A rope lifts the rear end of an ankle exoskeleton by pulling on the middle of this crosspiece, which hangs between two levers. Measured from its middle, the levers are at ±86 mm. Each has a shallow round seat of 10 mm diameter above the part, and one M4 screw that comes down through the lever. In the middle, a swivelling block 14 mm long runs on bushes of 11.5 mm bore, which close by 0.03 mm when pressed in, between two collars of 11.5 mm bore, each 4 mm long. The pull is 950 N at every step and 1,430 N at peak. At the end of travel two stop bars strike it between 55 and 58.5 mm from the middle, and they are set for a diameter of 10 mm. The product needs 40 a year, for indoor use near sweat.

This is a beam on two supports 172 mm apart with its load in the middle: 950 × 172 / 4 = 41 N m. Even a solid aluminium bar of the bushes' size would see 280 MPa at each step, too much for fatigue. I use 42CrMo4 tube, bought quenched and tempered. With an 8 mm bore the middle has 111 mm³ and carries at most 370 MPa, or 550 at peak; the block's length spreads the load and lowers both a little.

The finished journal measures 11.42 mm, giving 0.05 mm of play in the pressed bushes because the rod bends inside them. It is 40 mm long, enough for block and collars. From there the rod tapers to 10 mm at ±50 mm, following the falling moment, so it is at its end diameter before the stop bars and the seats.

The rod is 186 mm long, 7 mm past each screw. The 4.5 mm cross holes sit at the supports, where bending has almost gone, and the open bore leaves room for a nut in each end.

Bare 42CrMo4 rusts in sweat, and fatigue cracks start from rust pits. The rod is therefore zinc-plated, baked to drive out hydrogen, and passivated black; the journal is turned smaller by twice the coat, so that its 11.42 mm holds after plating. Plating hardly reaches into the bore, and the bushes wear it off the journal, so both are kept oiled.

The model, in build123d:

```python
"""Heel rod. Quenched and tempered tube: the rope bends its middle to 300 to 350 MPa at a pull of 950 N, little over half of what it endures."""

from build123d import *

side_y = 86  # middle of each lever
lead_in = 0.3
journal_play = 0.08  # before the bushes are pressed in; 0.05 after
clear = {2: 2.2, 2.5: 2.9, 3: 3.4, 4: 4.5, 5: 5.3}  # ISO 273 medium; M2 and M5 fine
rod_half, rod_d, journal_d, journal_half, taper_half = 93, 10, 11.5, 20, 50
rod_bore = 8


def outline(corners, plane=Plane.XY):
    """A polygon; a third number rounds its corner."""
    with BuildSketch(plane) as sketch:
        Polygon(*[c[:2] for c in corners], align=None)
        for x, y, radius in (c for c in corners if len(c) == 3):
            fillet(sketch.vertices().sort_by_distance((x, y, 0))[0], radius)
    return sketch.sketch


def both_halves(corners):
    """The corners of one half, and their mirror image in x."""
    return corners + [(-x, *rest) for x, *rest in reversed(corners)]


journal = (journal_d - journal_play) / 2
half = [(journal_half, journal), (taper_half, rod_d / 2), (rod_half - lead_in, rod_d / 2), (rod_half, rod_d / 2 - lead_in), (rod_half, rod_bore / 2)]
with BuildPart() as rod:
    revolve(outline(both_halves(half)), Axis.X)
    with Locations(*[(s * side_y, 0) for s in (-1, 1)]):
        Hole(clear[4] / 2)

result = rod.part
```
